- Job: carry a plastic wear strip on which one edge chain of a washer's conveyor slides.
- Heights are measured from the strip's running face. The strip has a groove 6.4 mm wide, open below, from 5 to 15 mm down. One 4 mm cross pin, 9.5 mm down, holds the strip at mid-length.
- Eleven brackets meet the bar's outer side, each from 16 to 30 mm down. The widest spacing is 620 mm; mid-length falls within a 600 mm spacing.
- The sprocket axes are 5,638.8 mm apart, with a tip radius of 91 mm, in the same plane as the bar. The tail sprocket can move 50 mm inward.
- Load: 205 N per metre, downward.
- Hot alkaline water up to 80 °C.
- 160 pieces a year.

Flat bar of stainless 304, 6 × 25 mm, is sawn to 5,378.8 mm and drilled once. It stands on edge. Over the 620 mm spacing it sags 5wL⁴/384EI = 0.25 mm; lying flat, the same bar would sag 4 mm.

The 6 mm thickness slides into the 6.4 mm groove. The 25 mm height is made up of 10 mm in the groove, 1 mm of clearance below the strip, and 14 mm against the brackets for welding.

The single 4 mm pin hole is at mid-length, so the plastic can grow toward both ends. It is also the weakest section: 205 N/m over 600 mm gives about 22 MPa there.

The bar ends 150 mm from the tail axis, which leaves at least 9 mm to the tip circle when that sprocket is fully in. At the head it ends 110 mm from the axis, at least 19 mm clear of the teeth.

CAD program (FreeCAD, mm):

```python
"""Track bar."""

import FreeCAD as App
import Part
from FreeCAD import Vector

PITCH = 50.8
SPAN_LINKS = 111
HEAD_Y = 5803
TAIL_Y = HEAD_Y - SPAN_LINKS * PITCH
TRACK_Y0, TRACK_Y1, TRACK_T, TRACK_H = TAIL_Y + 150, HEAD_Y - 110, 6, 25
TRACK_L = TRACK_Y1 - TRACK_Y0
WEAR = 5
PIN_D = 4
PIN_Z = -9.5

length = TRACK_L

bar = Part.makeBox(TRACK_T, length, TRACK_H,
                   Vector(-TRACK_T / 2, -length / 2, -WEAR - TRACK_H))
pin_hole = Part.makeCylinder(PIN_D / 2, TRACK_T,
                             Vector(-TRACK_T / 2, 0, PIN_Z), Vector(1, 0, 0))

result = bar.cut(pin_hole)
Part.show(result)
```
